Six of these lift fresh plastic mouldings out of an injection mould. Each must settle on a surface that isn't quite square to it, seal and hold.

- Moulding: a smooth patch 50 mm across, sloping up to 8°, at up to 70 °C, sometimes with release agent.
- Hold 19 N straight off the surface at 60 kPa below atmosphere, and 9.5 N sideways on dry plastic.
- Mounting, measured from the face on which the cup stands (a hexagon 17 mm across flats): a hollow shank 8 mm in diameter and 6 mm long, then a 10 mm barb that tapers to 6.5 mm at 9.5 mm.
- It is pushed on and pulled off by hand and seals without a clip.
- 900 a year, plus spares.

To tilt and still seal, the cup is a bellows: two folds, 14 mm apart, under a 42 mm lip that stays inside the patch. It is 46 mm high. The inner folds are a little over 20 mm wide; counting 20 mm, 60 kPa gives 19 N.

Nitrile rubber withstands release agent and 70 °C. The cup is compression moulded, with side slides for the outer folds. It has to stretch by about 80% to strip off its core, which the rubber allows.

- Fold wall: 2.8 mm measured radially, about 1.4 mm square to the surface, so the folds bend easily.
- Lip: 0.6 mm at the edge, to follow the surface.
- Neck: 18 mm outside with a 6.6 mm bore, stiff enough to grip the 8 mm shank. An 11 mm chamber behind it receives the barb.

The tilt of 8° and the sideways hold need testing on real mouldings.

The part in OpenSCAD (millimetres):

```openscad
// Cup.

$fn = 96;

SHANK_LENGTH = 6;
CUP_D = 42;
CUP_HEIGHT = 46;
CUP_NECK = 18;
CUP_NECK_HEIGHT = 11;
FOLD_Z = 19.3;
FOLD_PITCH = 14;
WAIST_D = 24;
FOLD_WALL = 2.8;  // the wall, taken radially
LIP = 0.6;
// stepped bore; the shank squeezes the neck's wall by 12%
GRIP_D = 6.6;
MOUTH_D = 9;
MOUTH_DEPTH = 1.5;
CHAMBER_D = 11;
CHAMBER_TOP = 10.2;

function unit(v) = v / norm(v);

// The arc of radius r that rounds corner p between its neighbours a and b.
function fillet(a, p, b, r) =
    let (
        u = unit(a - p),
        v = unit(b - p),
        angle = acos(u * v),
        centre = p + unit(u + v) * r / sin(angle / 2),
        start = p + u * r / tan(angle / 2) - centre,
        from = atan2(start.y, start.x),
        sweep = sign(cross(-u, v)) * (180 - angle),
        steps = ceil(abs(sweep) * $fn / 360)
    )
    [for (i = [0:steps])
        centre + r * [cos(from + sweep * i / steps), sin(from + sweep * i / steps)]];

// Each corner is [point, fillet radius]; radius 0 leaves it sharp.
module rounded_polygon(corners) {
    n = len(corners);
    polygon([for (i = [0:n - 1])
        let (p = corners[i][0], r = corners[i][1])
        each r == 0 ? [p] : fillet(corners[(i + n - 1) % n][0], p, corners[(i + 1) % n][0], r)]);
}

module cup_section() {
    // the corners of the zigzag, before they are rounded
    crest = CUP_D / 2 + 0.75;
    root = WAIST_D / 2 - 2;
    crests = [for (k = [0, 1]) [crest, FOLD_Z + k * FOLD_PITCH]];
    roots = [
        [root, FOLD_Z + FOLD_PITCH / 2],
        [root, (crests[1].y + CUP_HEIGHT - LIP) / 2]
    ];
    inner_crests = [for (p = crests) p - [FOLD_WALL, 0]];
    inner_roots = [for (p = roots) p - [FOLD_WALL, 0]];
    shoulder = [CUP_NECK / 2, CUP_NECK_HEIGHT];

    rounded_polygon([
        [[MOUTH_D / 2, 0], 0],
        [[CUP_NECK / 2, 0], 0],
        [shoulder, 6],
        [crests[0], 0.9],
        [roots[0], 2.2],
        [crests[1], 0.9],
        [roots[1], 2.2],
        [[CUP_D / 2, CUP_HEIGHT - LIP], 0],
        [[CUP_D / 2, CUP_HEIGHT], 0],
        [[CUP_D / 2 - LIP, CUP_HEIGHT], 0],
        [inner_roots[1], 3.2],
        [inner_crests[1], 0.7],
        [inner_roots[0], 3.2],
        [inner_crests[0], 0.7],
        [[CHAMBER_D / 2, CHAMBER_TOP], 0],
        [[CHAMBER_D / 2, SHANK_LENGTH], 0],
        [[GRIP_D / 2, SHANK_LENGTH], 0],
        [[GRIP_D / 2, MOUTH_DEPTH], 0],
        [[MOUTH_D / 2, MOUTH_DEPTH], 0]
    ]);
}

rotate_extrude()
    cup_section();
```
